A drive truck at the right end of a stone saw's bridge needs a cover over its top and outer side.

Datum: top face of the truck's floor plate, midway along the truck; x outward, y along it, z up.

- The truck's end plates stand at y = ±210. They reach x = 104.5 and z = 347.5, with a 40 mm rounded outer corner.
- The joint between truck and bridge, out to x = -175, must be covered too.
- M6 threads: on top at x = -145, y = ±120; in the floor plate's outer edge, x = 105, at y = ±165, z = -10.
- A cable-chain bracket lies outside the cover, from y = -55 to 105. Its M8 screws pass through to the same edge at y = -30 and 80, z = -10. The cover must come off with the bracket and its screws still in place.
- A fixed deck lies at z = -82.
- A bellows frame lies on the outside of each end plate, from y = ±210 outward. It reaches x = 145 between z = -80 and 40, and stays on when the cover comes off.
- Spray and slurry; 60 a year.

The bracket decides the shape. It clamps the cover against the truck, yet the cover must come away without it. So the lower edge has two upright slots, 10 mm wide and open at the bottom, which end round the M8 screws. With those screws slackened and the four M6 screws out, the cover lifts straight up behind the bracket.

It is one piece of 2 mm DC01, laser-cut, rolled to an inner radius of 40 mm to follow the end plates, and powder-coated. With no seam along the top corner, water runs off.

It is 418 mm long, which leaves 1 mm to the bellows frame at each end. At 420 mm, the full length of the truck, there would be no gap, and with its powder coat the cover would bind between the frames as it is lifted out or put back. The top reaches in to x = -175 and covers the joint with the bridge. The side hangs to z = -75, which shields the floor plate's edge and still leaves 7 mm to the deck as the truck travels.

CAD program (CadQuery, mm):

```python
"""Right truck cover."""

import cadquery as cq

BOTH = (-1, 1)
SHEET = 2
PLATE_T = 20
HEAVY_T = 25
FACING = 5
SEAT_T = HEAVY_T - FACING
TRUCK_IN = -155
TRUCK_OUT = 105
TRUCK_HALF = 210
TRUCK_H = 348
TRUCK_R = 40
TRUCK_COVER_GAP = 1  # at each end, to the bellows frame
Y_CHAIN_END = 20
CLEARANCE = 6.6  # M6

TRUCK_TOP_SCREWS = [(TRUCK_IN + PLATE_T / 2, s * 120) for s in BOTH]  # (x, y)
TRUCK_SIDE_SCREWS = [(s * 165, -SEAT_T / 2) for s in BOTH]  # (y, z)
Y_BRACKET_SCREWS = [(y, -SEAT_T / 2) for y in (Y_CHAIN_END - 50, Y_CHAIN_END + 60)]  # (y, z)


def make_left_truck_cover():
    sheet = (
        cq.Workplane("XZ")
        .moveTo(TRUCK_OUT + SHEET, -75)
        .lineTo(TRUCK_OUT + SHEET, TRUCK_H - TRUCK_R)
        .tangentArcPoint((TRUCK_OUT - TRUCK_R, TRUCK_H + SHEET), relative=False)
        .lineTo(TRUCK_IN - PLATE_T, TRUCK_H + SHEET)
        .lineTo(TRUCK_IN - PLATE_T, TRUCK_H)
        .lineTo(TRUCK_OUT - TRUCK_R, TRUCK_H)
        .tangentArcPoint((TRUCK_OUT, TRUCK_H - TRUCK_R), relative=False)
        .lineTo(TRUCK_OUT, -75)
        .close()
        .extrude(TRUCK_HALF - TRUCK_COVER_GAP, both=True)
    )
    top_holes = (
        cq.Workplane("XY")
        .workplane(offset=TRUCK_H)
        .pushPoints(TRUCK_TOP_SCREWS)
        .circle(CLEARANCE / 2)
        .extrude(SHEET)
    )
    side_holes = (
        cq.Workplane("YZ")
        .workplane(offset=TRUCK_OUT)
        .pushPoints(TRUCK_SIDE_SCREWS)
        .circle(CLEARANCE / 2)
        .extrude(SHEET)
    )
    return sheet.cut(top_holes).cut(side_holes)


def make_right_truck_cover():
    slots = (
        cq.Workplane("YZ")
        .workplane(offset=TRUCK_OUT)
        .pushPoints([(y, z - 40) for y, z in Y_BRACKET_SCREWS])
        .slot2D(90, 10, 90)
        .extrude(SHEET)
    )
    return make_left_truck_cover().cut(slots)  # it lifts out behind the slackened chain bracket


result = make_right_truck_cover()
```
